- Pressure housing for a bullet camera under 5 m of pool water (0.5 bar). One a year.
- Datum: the housing's front face; distances run backward from it.
- A clear dome with a flange 24.6 mm across is bonded on the front face for good. A PVC ring of 25.1 mm bore slips over the first 7 mm.
- A holder with a bore of 25.4 mm surrounds it from 7 to 57 mm.
- The camera body, 19 mm across, lies from 1 to 33 mm.
- A removable cap bears on the rear face at 82 mm. Its flange is 32 mm across. Its 19.9 mm spigot carries a 17 × 1.5 mm O-ring in a groove 17.6 mm across, 6 mm in from that face.
- Three 2.2 mm tapping screws hold the cap, on a 26 mm circle at 90, 225 and 315 degrees.

Two diameters settle this shape. The front must pass through a 25.4 mm holder, while the back needs enough wall for screws. So the tube is 25 mm across up to 57 mm, and 32 mm behind. The step stops it against the holder.

It is turned from PVC bar, which cements to the ring in front, and bored from each end. The front bore of 19.4 mm guides the 19 mm camera with 0.2 mm all round. From 35 mm back it opens to 20 mm for the O-ring. The gap at the groove is then (20 − 17.6) / 2 = 1.2 mm, which squeezes the 1.5 mm cord by a fifth. At the rear mouth the bore flares to 21 mm over 1.5 mm, so the ring slides in without being cut.

The thick back leaves a 6 mm wall. The 1.7 mm pilot holes, 10 mm deep, run down its middle with about 2 mm of PVC on each side.

CAD program (build123d, mm):

```python
"""Camera tube. Bonded in its holder, a tee, up to the shoulder. The dome shuts its front for good; its thick back takes the cap, behind a long lead-in for the O-ring."""

import math
from build123d import *

Z = Vector(0, 0, 1)
ZERO = Vector(0, 0, 0)
CUT = Mode.SUBTRACT


def sin(degrees):
    return math.sin(math.radians(degrees))


def cos(degrees):
    return math.cos(math.radians(degrees))


LEAD = 0.5
ST22_PILOT = 1.7
DRILL_POINT = 118
CAMERA_TEE_LENGTH = 50
CAMERA_TUBE, CAMERA_LENGTH, CAMERA_FRONT = 25, 82, 32
CAMERA_BORE, CAMERA_BORE_DEPTH, CAMERA_SEAT = 19.4, 34, 20  # bored for the camera in front, and for the cap's O-ring behind
CAMERA_SHOULDER = CAMERA_FRONT + CAMERA_TEE_LENGTH / 2
CAP = 32
CAP_PCD, CAP_ANGLES, CAP_PILOT_DEPTH = 26, (90, 225, 315), 10  # unevenly spaced


def turned(outline, way=Z, at=ZERO, mode=Mode.ADD):
    """An outline of (diameter, height) corners, revolved about way."""
    frame = Plane(at, z_dir=way)
    with BuildSketch(Plane(at, x_dir=frame.x_dir, z_dir=-frame.y_dir)) as section:
        Polygon(*[(d / 2, h) for d, h in outline], align=None)
    revolve(section.sketch, Axis(at, way), mode=mode)


def point_of(d):
    return d / 2 / math.tan(math.radians(DRILL_POINT / 2))


def drilled(d, depth, way, at):
    """A blind hole that ends in the drill's point."""
    turned([(0, -1), (d, -1), (d, depth), (0, depth + point_of(d))], way, at, CUT)


def radial(angle):
    return Vector(cos(angle), sin(angle))


CAP_HOLES = [radial(angle) * CAP_PCD / 2 for angle in CAP_ANGLES]

with BuildPart() as part:
    turned([(CAMERA_BORE, 0), (CAMERA_TUBE - 2 * LEAD, 0), (CAMERA_TUBE, LEAD), (CAMERA_TUBE, CAMERA_SHOULDER), (CAP, CAMERA_SHOULDER), (CAP, CAMERA_LENGTH - LEAD),
            (CAP - 2 * LEAD, CAMERA_LENGTH), (CAMERA_SEAT + 2 * LEAD, CAMERA_LENGTH), (CAMERA_SEAT, CAMERA_LENGTH - 3 * LEAD), (CAMERA_SEAT, CAMERA_BORE_DEPTH + 1),
            (CAMERA_BORE, CAMERA_BORE_DEPTH)])
    for at in CAP_HOLES:
        drilled(ST22_PILOT, CAP_PILOT_DEPTH, -Z, at + Z * CAMERA_LENGTH)

result = part.part
```
